To hold a rotary indexer's spindle still, an air piston pinches the rims of three discs that turn with it. The spindle itself must not be pushed endways, so the rims have to give.

- Hub: clamped between faces about 70 mm across, on a 47.96 mm pilot, by eight M5 screws equally spaced on a 57 mm circle.
- Rim: housing stop and piston press outside 140 mm diameter. The stop lies 0.2 mm ahead of the spindle's end face, against which the first disc is clamped.
- Movement: up to 0.6 mm at the rim, every cycle.
- Fixed dowels stand round the discs, their inner sides 75 mm from the axis. They keep two 0.8 mm steel plates, one between each pair of discs, from turning.
- Load: 4.9 kN of pinch at 5 bar. The three discs together hold 150 N m, with friction of 0.1 in oil.
- Quantity: 900 a year.

Each disc has to be stiff in rotation and soft endways, which points to a thin flat ring. Its share of the torque is 50 N m. Two rubbing faces at a mean radius of 72 mm give 2 x 0.1 x 4.9 kN x 0.072 m = 71 N m, before the force lost in bending the rims.

The sheet is 0.8 mm spring steel, so the rim bends 0.6 mm and comes back flat. Bending force grows with the cube of thickness: a 1.6 mm disc would take eight times as much of the piston's force.

The outside is 148 mm. That covers 4 mm of the stop's width and passes the dowels with 1 mm to spare. The bore of 48.3 mm slips over the pilot, and eight 5.5 mm holes pass the screws that clamp the hub.

The outline is flat and 900 a year are needed, so it is laser cut, with no press tool to pay for.

CAD program (CadQuery, mm):

```python
"""Brake disc."""

from math import cos, radians, sin
import cadquery as cq

CLEAR = {3: 3.4, 4: 4.5, 5: 5.5, 6: 6.6, 8: 9}
PILOT_D = 48
DISC_D = 148
DISC_SHEET = 0.8


def polar(radius, angle, centre=(0, 0)):
    return centre[0] + radius * cos(radians(angle)), centre[1] + radius * sin(radians(angle))


def bolt_circle(d, count, start=0, centre=(0, 0)):
    return [polar(d / 2, start + 360 * i / count, centre) for i in range(count)]


RING_HOLES = bolt_circle(57, 8, 4.5)
outer = DISC_D
inner = PILOT_D + 0.3
sheet = DISC_SHEET
screws = RING_HOLES
size = 5

result = (
    cq.Workplane("XY")
    .circle(outer / 2)
    .circle(inner / 2)
    .pushPoints(screws)
    .circle(CLEAR[size] / 2)
    .extrude(sheet)
)
```
